An arm-support lever ends beside the upper arm, and this part cradles the arm. Datum: the arm's axis; x toward the lever, z up, in mm. The lever is 6 thick, from x 62 to 68, and 15 high about z 0.

A hinge leaf, 32 long and 6 thick, is screwed to the lever's near side, with its face at x 56. The lever ends 17 past the leaf's middle. Its knuckle has a radius of 5.2 about x 62, z 13, and a 4 mm pin stands out along the arm at each end. The cradle rests on the leaf when the arm is raised. It must swivel over the pin by 100° and stop there on the lever.

Inside goes a 6 mm pad for arms 290 to 360 round. A 50 mm strap sewn on by tape closes over hook tape 1.5 thick. Lift: 53 N. Outdoors. 200 a year, both arms.

The 53 N acts about 60 mm from the hinge, so the part is a trough on a bracket. Sintered PA12 makes both in one piece, with the hinge ears, and needs no mould at 200 a year.

The trough has 52 mm inside radius, 5.5 mm wall, which thins to 4 mm at the leaf, and 70 mm length. Its top is open, so thicker arms lie in it too. Where a 4 mm wall left the bracket, the hook tape's recess would leave 2.5 mm of it over 51 mm, and 4 mm over the other 19. That section would have 79 mm³ at its outer face and 127 mm³ at its inner one, so 53 N × 44 mm would give about 30 MPa in compression and 18 MPa in tension. Sintered PA12 breaks at about 48 MPa, only 1.6 times the stress at the outer face, and under a load held for hours and repeated daily it creeps and cracks well below that. So the wall is 5.5 mm thick, with the recess still 1.5 mm deep: that leaves 4 mm under the hook tape, and about 13 MPa in compression and 9 MPa in tension.

The bracket widens toward the trough and lies flat on the leaf under load. Two ears, each 9.7 mm wide, straddle the leaf and turn on the pins in 4.3 mm holes. After 100° the flat on the ear nearer the shoulder meets the lever; the other ear lies past the lever's end.

A 1.5 mm recess takes the hook tape flush. The slot for the strap's tape goes right through the bracket to the inside of the trough, about 12 mm; a blind slot 2.7 mm deep would let no tape pass, and the strap couldn't be fastened. The tape then runs up under the pad and over the trough's edge to the strap, and a sewn fold thicker than the slot's 2.5 mm holds its other end. The bracket left beside the slot has about 260 mm³ at its outer face and 410 mm³ at its inner one, so 53 N × 54 mm gives about 11 MPa in compression and 7 MPa in tension, less than in the wall. The part is symmetrical along the arm, so it fits both sides.

CAD program (CadQuery, mm):

```python
"""Arm cuff. The trough under the upper arm, about the arm's axis; it is open at the top, so that a thicker arm lies in it too.
The raised arm presses it onto the leaf. As the arm comes down in front of the lever it swivels over, and stays clear of the chest."""

import math
import cadquery as cq

DOWEL = 4
SHELL_T = 4  # what the leaf leaves of the wall
CUFF_WALL = 5.5  # keeps 4 mm under the hook tape
LEVER_W = 15
LEVER_T = 6
ARM_R = 52
ARM_CUFF_L = 70
ARM_STRAP_W = 50
TAPE_T = 1.5
LEAF_L, LEAF_T, KNUCKLE_R, KNUCKLE_PLAY, CUFF_EAR, CUFF_SWIVEL = 32, 6, 5.2, 0.3, 10, 100  # the cuff swivels about the lever's upper edge
ARM_X = -(LEVER_T / 2 + LEAF_T + SHELL_T + ARM_R)


def polar(r, angle, about=(0, 0)):
    return (about[0] + r * math.cos(math.radians(angle)), about[1] + r * math.sin(math.radians(angle)))


def band(r, start, sweep, t, w):
    """A strip t thick and w wide, bent round the arm's axis with its middle at radius r."""
    inner, outer = r - t / 2, r + t / 2
    middle, end = start + sweep / 2, start + sweep
    return (
        cq.Workplane("XZ")
        .moveTo(*polar(inner, start))
        .threePointArc(polar(inner, middle), polar(inner, end))
        .lineTo(*polar(outer, end))
        .threePointArc(polar(outer, middle), polar(outer, start))
        .close()
        .extrude(w / 2, both=True)
    )


def section(at, l, h):
    """A rounded section of the ear's root, at a distance from the arm's axis."""
    top = 16
    return (
        cq.Sketch()
        .rect(2 * l, top + h)
        .vertices()
        .fillet(5)
        .reset()
        .moved(cq.Location((0, (top - h) / 2, at)))
    )


KNUCKLE = (-ARM_X - LEVER_T / 2, LEVER_W / 2 + KNUCKLE_PLAY + KNUCKLE_R)

(x, z), ear, room = KNUCKLE, LEAF_L / 2 + CUFF_EAR, KNUCKLE_R + KNUCKLE_PLAY
heel = polar(room, CUFF_SWIVEL - 90, KNUCKLE)  # the flat of the ear nearer the shoulder lands on the lever at the end of the swivel

trough_top = 24
trim = (
    cq.Workplane("XY")
    .box(4 * ARM_R, ARM_CUFF_L, trough_top + 2 * ARM_R)
    .edges("|X")
    .fillet(10)
    .translate((0, 0, (trough_top - 2 * ARM_R) / 2))
)

root = (
    cq.Workplane("YZ")
    .placeSketch(section(ARM_R - 8, 33, 30), section(x - KNUCKLE_PLAY, ear + 1, 19))
    .loft()
)

ears = (
    cq.Workplane("XZ")
    .polyline([
        (x - LEAF_T, z - KNUCKLE_R),
        polar(KNUCKLE_R + 1, CUFF_SWIVEL + 180, heel),
        polar(KNUCKLE_R, CUFF_SWIVEL, heel),
        (x - LEAF_T - SHELL_T, z + KNUCKLE_R),
    ])
    .close()
    .extrude(ear, both=True)
    .edges("|Y").edges(">X").fillet(KNUCKLE_R)
    .edges("|Y").edges(">Z").fillet(1)
)

arm = cq.Workplane("XZ").circle(ARM_R).extrude(ARM_CUFF_L, both=True)

leaf_bottom = -LEVER_W / 2 - 1.5
leaf = cq.Workplane("XY").box(
    x + LEAF_T, LEAF_L + 2 * KNUCKLE_PLAY, ARM_R - leaf_bottom, centered=(False, True, False)
).translate((x - LEAF_T, 0, leaf_bottom))

# for the strap's tape, right through into the trough
strap_slot = (
    cq.Workplane("YZ", origin=(ARM_R - 8, 0, -15))
    .slot2D(44 + 2.5, 2.5)
    .extrude(x - (ARM_R - 8))
)

dowel = (
    cq.Workplane("XZ", origin=(x, 0, z))
    .circle((DOWEL + KNUCKLE_PLAY) / 2)
    .extrude(ARM_CUFF_L / 2, both=True)
)

result = (
    band(ARM_R + CUFF_WALL / 2, 190, 198, CUFF_WALL, ARM_CUFF_L)
    .cut(band(ARM_R + CUFF_WALL, 195, 128, 2 * TAPE_T, ARM_STRAP_W + 1))
    .intersect(trim)
    .union(root)
    .union(ears)
    .cut(arm)
    .cut(leaf)
    .cut(strap_slot)
    .cut(dowel)
)
```
